Design the lower shell of a dummy computer mouse that rides on a robot's flat deck. Positions are (x,y,z) in mm, from the drive axle and the deck's face; the buttons point to +x and the thumb side is +y.

- Look like a right-hand mouse, within 120 x 80 x 45.
- Three 2.9 mm screws come up through the deck at (−33,0), (10,−29) and (10,29).
- A separate top cover, 1.8 thick, completes the surface. Its four 5 mm bosses stand at (−14,−7.6,24), (−14,10.4,24), (54,−8.6,13.6) and (54,11.4,19), screwed from below with 2.2 mm screws. Its scroll opening has a wall 20.4 x 11.2 outside, at (45.4,2.2).
- A loose button with an 11 x 5.4 flange rests at (24.1,1.4,33.6).
- A USB plug, 10.6 x 8.5, enters from the thumb side at x −14.5, just above the deck.
- Electronics fill x −23.5 to 8, y ±26, up to 7 high.
- A hand presses with 50 N. Indoors, one a year.

The surface curves both ways everywhere, and there is only one to make, so I print it in PA12 powder and paint it. Powder needs no supports under the crown, and the open underside lets the loose powder out.

The flanks are 3.5 mm thick. Between them a roof runs under the cover, 2.1 below the outer surface: 1.8 for the cover and 0.3 of play. That leaves a roof of 1.4, which ties the flanks together and backs up the cover when a hand presses.

The cover's bosses drop into round seats with a 1.6 floor, open from below for the screwdriver. The button's flange gets a pocket with 0.3 play all round. Three posts, 7 across, take the deck screws in 2.3 pilot holes. The USB notch is 12.6 x 11.4 and starts at the deck, so the plug enters with about 1 mm to spare at each side. Toward the nose the flanks rise off the deck, as a mouse's chin does.

The model, in CadQuery:

```python
"""Mouse body. The flanks, joined by a roof on which the top cover lies."""

import cadquery as cq

PILOT = 2.3
LEAD_IN = 0.4
MOUSE_ROWS = [
    (-46.5, -6, 0.5, -4, -4, 1, 0, 3, -4, -0.5, 5, 1),
    (-46.5, -12, 1, -7.5, 1, 5, 0, 8, 3, -1, 13, 3),
    (-41, -18, 1.5, -12, 7, 6, 0, 12.5, 11, -2, 21, 5),
    (-31, -28, 2, -17, 16, 6.5, 0, 19, 20, -2, 29, 7),
    (-19, -35.5, 3, -20.5, 26, 5, 0, 23, 29.5, 0, 35, 6),
    (-5, -38.5, 4, -23, 30.5, 5, 0, 26.5, 37, 3, 39, 5),
    (9, -38, 4, -24.5, 28, 6, 1, 27, 41.5, 4, 39, 4),
    (23, -34.5, 4, -24.5, 25, 5, 1, 27, 43.5, 4, 37, 3),
    (37, -30.5, 3, -24.5, 21, 3.5, 1, 27.5, 40, 3, 34, 3),
    (51, -26, 2, -23, 16, 3, 1, 26.5, 31.5, 2, 30, 3),
    (63, -21, 1.5, -22, 11.5, 1.5, 1, 25, 22.5, 0, 26, 3),
    (72, -18.5, 1.5, -19, 6, 0, 1, 22, 14.5, 0, 23, 3),
]
FOOT_H = -6  # the net runs on under the deck, where the skin is cut off
TOP_POINTS = [(0.23, -0.5), (0.37, -0.3), (0.43, 1), (0.57, 1), (0.63, -0.3), (0.77, -1.5)]  # way across the top, share of the ridge
RIDGE_Y, RIDGE_EDGE, CREASE_BLEND = 1.8, [(4.4, 0.97), (5.4, 0.95), (6.2, 0.5), (8, -0.35)], 1.2  # way from its middle, share of the ridge
SEAM_NEAR = [(-50, -18.5), (-39, -17.7), (-28, -17.8), (-12, -20.4), (4, -22.6), (24, -23.3), (49, -21.8), (74, -18.5)]
SEAM_FAR = [(-50, 16.5), (-38, 17), (-26, 19), (-8, 23), (16, 25.6), (40, 25.5), (58, 23.6), (74, 20.5)]
MOUSE_NOSE = [(53, -28), (59.8, -21), (65, -7.4), (67.3, 2), (69.3, 14), (67.6, 22.7), (60, 33)]
CHIN = [(33, 0), (43, 1.7), (51, 4), (56, 7.6), (60, 10.3)]  # x, height: the flanks leave the deck
COVER_T, SEAM_GAP, COVER_GAP, SHELL_T = 1.8, 0.5, 0.3, 3.5
SLIT_Y = 1.4
SCROLL_AT, SCROLL_L, SCROLL_W = (45.4, 2.2), 18, 8.8
COLLAR_T = 1.2
BUTTON_X = 24.1
BUTTON_SEAT = 33.6
FLANGE_L = 11
FLANGE_W = 5.4
COVER_SCREWS = [(-14, SLIT_Y - 9, 24), (-14, SLIT_Y + 9, 24), (54, SLIT_Y - 10, 13.6), (54, SLIT_Y + 10, 19)]
COVER_BOSS_D, SEAT_T = 5, 1.6
MOUSE_SCREWS, MOUSE_BOSS_D = [(-33, 0), (10, -29), (10, 29)], 7
PORT_W, PORT_H = 12.6, 11.4  # notch in the thumb flank for a USB Mini-B plug, 10.6 x 8.5
NANO_X = -14.5
UP = (True, True, False)


def mouse_section(x, foot, belly, near_y, near_h, crown, ridge, far_y, far_h, hollow, far_foot, blend, outside):
    """Control points across the mouse: near flank, shoulder, the two leaves with their ridge, shoulder, thumb flank."""
    start, near = cq.Vector(x, foot, FOOT_H), cq.Vector(x, near_y, near_h)
    far, end = cq.Vector(x, far_y, far_h), cq.Vector(x, far_foot, FOOT_H)
    points, near_blend = TOP_POINTS, blend
    if outside and ridge:
        edges = sorted(((RIDGE_Y + side * y - near_y) / (far_y - near_y), share) for y, share in RIDGE_EDGE for side in (-1, 1))
        points, near_blend = [TOP_POINTS[0], *edges, TOP_POINTS[-1]], CREASE_BLEND
    elif outside:  # as many points, evenly spread, leave the palm smooth
        points = [(0.185 + 0.07 * k, 0) for k in range(2 * len(RIDGE_EDGE) + 2)]
    top = [near + (far - near) * t + cq.Vector(0, 0, 4 * crown * t * (1 - t) + ridge * share) for t, share in points]
    flank = (start + near) * 0.5 - cq.Vector(0, belly, 0)
    waist = far + (end - far) * 0.55 - cq.Vector(0, hollow, 0)
    rest = far + (end - far) * 0.75 + cq.Vector(0, abs(hollow) / 2, 0)

    def shoulder(a, corner, b, size):
        return [corner + (a - corner).normalized() * size, corner, corner + (b - corner).normalized() * size]

    return [start, flank, *shoulder(flank, near, top[0], near_blend), *top, *shoulder(top[-1], far, waist, blend), waist, rest, end]


def control_spline(p):
    """Cubic B-spline with the control points p and even knots, drawn through its points at the knots."""
    inner = [(p[k] + p[k + 1] * 4 + p[k + 2]) * (1 / 6) for k in range(2, len(p) - 4)]
    second = (p[1] * 3 + p[2] * 7 + p[3] * 2) * (1 / 12)
    last_but_one = (p[-2] * 3 + p[-3] * 7 + p[-4] * 2) * (1 / 12)
    points = [p[0], second, *inner, last_but_one, p[-1]]
    return cq.Edge.makeSpline(
        points,
        tangents=[(p[1] - p[0]) * 3, (p[-1] - p[-2]) * 3],
        parameters=[float(k) for k in range(len(points))],
        scale=False,
    )


def mouse_skin(depth=0, top_only=False):
    """The mouse as one smooth solid, or the skin at a depth under it; top_only lowers the top and leaves the flanks."""
    net = [mouse_section(*row, outside=not depth) for row in MOUSE_ROWS]
    rows, columns = len(net), len(net[0])

    def normal(i, j):
        along = net[min(i + 1, rows - 1)][j] - net[max(i - 1, 0)][j]
        return along.cross(net[i][min(j + 1, columns - 1)] - net[i][max(j - 1, 0)]).normalized()

    def sunk(i, j):
        if top_only:
            way = normal(i, min(max(j, 4), 11))
        else:
            corner = next((c for c in (3, 12) if abs(j - c) <= 1), None)
            a, b = (normal(i, corner - 1), normal(i, corner + 1)) if corner else (normal(i, j),) * 2
            way = (a + b) * (1 / (1 + a.dot(b)))
        return net[i][j] - (cq.Vector(0, way.y, way.z) if i == rows - 1 else way) * depth

    rails = [control_spline([sunk(i, j) for i in range(rows)]) for j in range(columns)]
    stations = [k / 3 for k in range(3 * (rows - 3) + 1)]
    arches = [control_spline([rail.positionAt(s, mode="parameter") for rail in rails]) for s in stations]
    wires = [cq.Wire.assembleEdges([arch, cq.Edge.makeLine(arch.endPoint(), arch.startPoint())]) for arch in arches]
    return cq.Workplane(obj=cq.Solid.makeLoft(wires))


def mouse_blank():
    """The skin, cut off at the deck and at the nose."""
    return (
        cq.Workplane("XY")
        .spline(MOUSE_NOSE)
        .lineTo(55, 45)
        .lineTo(-50, 45)
        .lineTo(-50, -45)
        .lineTo(50, -45)
        .close()
        .extrude(50)
        .intersect(mouse_skin())
    )


def seam_prism(gap):
    """All that lies between the two seams."""
    near, far = [(x, y - gap) for x, y in SEAM_NEAR], [(x, y + gap) for x, y in SEAM_FAR]
    return (
        cq.Workplane("XY", origin=(0, 0, -1))
        .spline(near)
        .lineTo(*far[-1])
        .spline(far[::-1])
        .close()
        .extrude(52)
    )


bed = seam_prism(SEAM_GAP / 2).cut(mouse_skin(COVER_T + COVER_GAP, True))

# The hollow, less the bosses, the button's seat and the wall under the nose
nose_wall = (
    cq.Workplane("XZ")
    .polyline([(49, -20), (80, -20), (80, 50), (58, 50), (58, 11.4), (50.5, 5.6), (49, 5)])
    .close()
    .extrude(50, both=True)
)
room = (
    mouse_skin(SHELL_T)
    .cut(nose_wall)
    .cut(cq.Workplane("XY").pushPoints(MOUSE_SCREWS).cylinder(100, MOUSE_BOSS_D / 2))
    .cut(
        cq.Workplane("XY")
        .pushPoints([(x, y, z - SEAT_T) for x, y, z in COVER_SCREWS])
        .cylinder(30, COVER_BOSS_D / 2 + SEAT_T, centered=UP)
    )
    .cut(
        cq.Workplane("XY", origin=(BUTTON_X, SLIT_Y, BUTTON_SEAT - 1.4))
        .box(FLANGE_L + 3.4, FLANGE_W + 3.4, 20, centered=UP)
    )
)

chin = (
    cq.Workplane("XZ")
    .spline(CHIN)
    .lineTo(80, CHIN[-1][1])
    .lineTo(80, -1)
    .lineTo(CHIN[0][0], -1)
    .close()
    .extrude(50, both=True)
)
scroll = (
    cq.Workplane("XY", origin=(*SCROLL_AT, 14))
    .slot2D(SCROLL_L + 2 * (COLLAR_T + COVER_GAP), SCROLL_W + 2 * (COLLAR_T + COVER_GAP))
    .extrude(30)
)
# the USB port
port = (
    cq.Workplane("XZ", origin=(NANO_X, 0, 0))
    .rect(PORT_W, 2 * PORT_H)
    .extrude(-50)
    .edges("|Y")
    .fillet(1.5)
)
button = (
    cq.Workplane("XY", origin=(BUTTON_X, SLIT_Y, BUTTON_SEAT))
    .box(FLANGE_L + 0.6, FLANGE_W + 0.6, 20, centered=UP)
)

body = mouse_blank().cut(bed).cut(room).cut(chin).cut(scroll).cut(port).cut(button)
for x, y, z in COVER_SCREWS:
    body = (
        body.cut(cq.Workplane("XY", origin=(x, y, z)).cylinder(30, COVER_BOSS_D / 2 + 0.25, centered=UP))
        .cut(cq.Workplane("XY", origin=(x, y, z)).cylinder(6, 1.3))
        # way for the screw and its driver
        .cut(cq.Workplane("XY", origin=(x, y, z - SEAT_T)).circle(2.5).extrude(-20))
    )
body = (
    body.copyWorkplane(cq.Workplane(cq.Plane(origin=(0, 0, 0), xDir=(1, 0, 0), normal=(0, 0, -1))))
    .pushPoints([(x, -y) for x, y in MOUSE_SCREWS])
    .cskHole(PILOT, PILOT + 2 * LEAD_IN, 90, depth=8.6)
)

result = body
```
